- Ties a steel tank down to the frame of a mobile machine. Each tank has four lugs, two on each side.
- The tank's flat underside, of 3 mm sheet, rests on the top edges of two upright frame plates, which carry its weight.
- Each lug hangs from the underside against the outer face of a frame plate (on one side over a 2 mm shim, an M10 washer 20 mm across), and takes an M10 screw 25 mm below the tank.
- The screw is put in from outside, and the tank must lift out for repair.
- The heavier tank weighs about 100 kg full. Allow five times that sideways, taken by two lugs.
- Damp, oil, vibration.
- 24 a year.

The frame carries the weight, so the lug only has to stop the tank from sliding or jumping. The hard case is the sideways one: 100 × 9.81 × 5 = 4.9 kN on two lugs, or 2.45 kN each. The lug is sized as if all of it acted at the screw, 25 mm below the weld.

A lug 50 mm wide and 8 mm thick has a section modulus of 50 × 8² / 6 = 533 mm³. The bending stress at the tank is 2,450 × 25 / 533 = 115 MPa, about half of what mild steel stands. At 5 mm thick it would be 294 MPa, and the lug would bend.

The tank's 3 mm floor is the weak spot. Where a lug bears only on a washer round its screw, the floor takes the same 61 N·m. Shared by the sheet on both sides of the lug, over the lug's width, that is 61,250 / 2 / (50 × 3² / 6) = 408 MPa, and mild steel yields at 235 MPa. So the shims' designer is asked to replace each washer with a flat steel shim of 50 × 40 × 2 mm that reaches up to the tank, with its 11 mm hole 25 mm below its top edge. It is as wide as the lug, and slides in behind it before the screw. Then, whichever way the tank is thrown, two lugs press flat on the frame right under their welds, and the lever is almost gone: even if the force acted 5 mm below the tank, the floor would see only 408 × 5 / 25 = 82 MPa. No tank is to be fitted on the small washers.

The top edge is left square and full width for the weld. The weld runs along the outer face and round the two ends only: the frame plate fills the inner corner, and a bead there would keep the tank off its seat. The two lower corners are rounded to 12 mm, and 22 mm of plate remains below the hole's centre. The hole is 11 mm, which gives the screw some freedom. It is a flat laser-cut piece, the same for all eight places.

The part in build123d (millimetres):

```python
"""Tank lug."""

import math
from functools import cache
from build123d import *

GUSSET_T = 8
CLEAR = {4: 4.5, 5: 5.5, 6: 6.6, 8: 9, 10: 11, 12: 13.5, 16: 17.5}


def polar(centre, radius, angle):
    return (centre[0] + radius * math.cos(math.radians(angle)), centre[1] + radius * math.sin(math.radians(angle)))


def heading(a, b):
    return math.degrees(math.atan2(b[1] - a[1], b[0] - a[0]))


def closed(corners):
    """A face from corners (start, middle, end); a sharp corner has all three in one place."""
    edges = []
    for (start, middle, end), (after, _, _) in zip(corners, corners[1:] + corners[:1]):
        if math.dist(start, end) > 1e-6:
            edges.append(Edge.make_three_point_arc(start, middle, end))
        if math.dist(end, after) > 1e-6:
            edges.append(Edge.make_line(end, after))
    face = Face(Wire(edges))
    return face if face.normal_at().Z > 0 else -face


def outline(points):
    """A polygon through (x, y), or (x, y, radius) for a rounded corner."""
    corners = []
    for before, here, after in zip(points[-1:] + points[:-1], points, points[1:] + points[:1]):
        radius = here[2] if len(here) > 2 else 0
        back = heading(here, before)
        half = ((heading(here, after) - back + 180) % 360 - 180) / 2
        sine = abs(math.sin(math.radians(half)))
        leg = radius * math.cos(math.radians(half)) / sine
        corners.append((polar(here, leg, back), polar(here, radius / sine - radius, back + half), polar(here, leg, back + 2 * half)))
    return closed(corners)


def circles(diameter, places):
    return [Wire.make_circle(diameter / 2, Plane(origin=(x, y, 0))) for x, y in places]


def pierced(face, *hole_sets):
    """A face with sets of holes (diameter, places) that keep clear of its edge and of each other."""
    return Face(face.outer_wire(), [*face.inner_wires()] + [wire for diameter, places in hole_sets for wire in circles(diameter, places)])


def plate(face, thickness, *hole_sets):
    """A flat piece from its outline and sets of holes (diameter, places)."""
    with BuildPart() as part:
        extrude(pierced(face, *hole_sets), amount=thickness, dir=(0, 0, 1), clean=False)
    return part.part


@cache
def make_tank_lug():
    return plate(outline([(-25, 25), (-25, -22, 12), (25, -22, 12), (25, 25)]), GUSSET_T, (CLEAR[10], [(0, 0)]))


result = make_tank_lug()
```
